- Keeps a sealed ball bearing in its plate, at the back of a robot leg's swing axis.
- The bearing (6804: 32 mm outside, inner ring 23.8 mm across) lies flush with the plate's outer face, against a lip at its far side.
- The inner ring and the 20 mm shaft end, also flush, turn with the leg. They must stay free.
- The plate has six through M3 threads on a 48 mm circle about the axis, 8 mm deep. Its rounded end is 100 mm across.
- Push along the axis: about 50 N from a ski pole.
- Wet snow, -20 to 40 °C; four a year.

A flat ring is enough, because the bearing is flush with the plate and has its own seals.

The bore is 28 mm. The ring therefore covers the outer 2 mm of the bearing's outer ring and stands 2.1 mm clear of the inner one. The shaft's end stays in view, so wear can be seen without taking anything apart.

The outside is 60 mm, which leaves 4.3 mm of metal beyond the 3.4 mm screw holes and carries the whole of each M3 head. At 3 mm thick, an M3 × 10 screw still engages 7 mm of thread in the plate.

Fifty newtons over six screws is nothing, so 6061-T6 does, anodised against meltwater. It is turned from both ends and drilled.

CAD program (build123d, mm):

```python
"""Support cap."""

from math import cos, radians, sin
from build123d import *

CLEAR = {2: 2.4, 3: 3.4, 4: 4.5, 5: 5.5, 6: 6.6, 8: 9.0, 10: 11.0}
EDGE = 0.5  # lead-in on turned corners
SUPPORT_BEARING, SUPPORT_CAP_D, SUPPORT_CAP_T, SUPPORT_PCD = (20, 32, 7, 23.8), 60, 3, 48  # 6804


def polar(r, angle, x=0, y=0):
    return x + r * cos(radians(angle)), y + r * sin(radians(angle))


def ring_of(pcd, count, start=0):
    return [polar(pcd / 2, start + 360 * k / count) for k in range(count)]


def broken(points, edge=EDGE):
    """A turned profile (r, z) with a lead-in on each square outside corner."""
    sides = list(zip(points[-1:] + points[:-1], points, points[1:] + points[:1]))
    sense = sum(a[0] * b[1] - a[1] * b[0] for a, b, _ in sides)
    out = []
    for a, b, c in sides:
        u, v = Vector(b) - Vector(a), Vector(c) - Vector(b)
        if b[0] and abs(u.dot(v)) < 1e-6 and u.cross(v).Z * sense > 0:
            size = min(edge, round(0.3 * min(u.length, v.length), 1))
            out += [tuple(Vector(b) - u.normalized() * size)[:2], tuple(Vector(b) + v.normalized() * size)[:2]] if size else [b]
        else:
            out.append(b)
    return out


def section(points):
    """Half the section of a round piece, from its points (r, z)."""
    with BuildSketch(Plane.XZ) as half:
        with BuildLine():
            Polyline(*points, close=True)
        make_face()
    return half.sketch


def band(bore, outside, low, high):
    return [(bore / 2, low), (outside / 2, low), (outside / 2, high), (bore / 2, high)]


def top(z, points):
    return [Pos(x, y, z) for x, y in points]


def sink(places, profile):
    with BuildPart(mode=Mode.PRIVATE) as cutter:
        revolve(section(profile), Axis.Z)
    with Locations(*places):
        add(cutter.part, mode=Mode.SUBTRACT)


def drilled(places, d, depth, above=0):
    sink(places, band(0, d, -depth, above))


SUPPORT_CAP = broken(band(SUPPORT_BEARING[1] - 4, SUPPORT_CAP_D, 0, SUPPORT_CAP_T))

with BuildPart() as cap:
    revolve(section(SUPPORT_CAP), Axis.Z)
    drilled(top(SUPPORT_CAP_T, ring_of(SUPPORT_PCD, 6)), CLEAR[3], SUPPORT_CAP_T)

result = cap.part
```
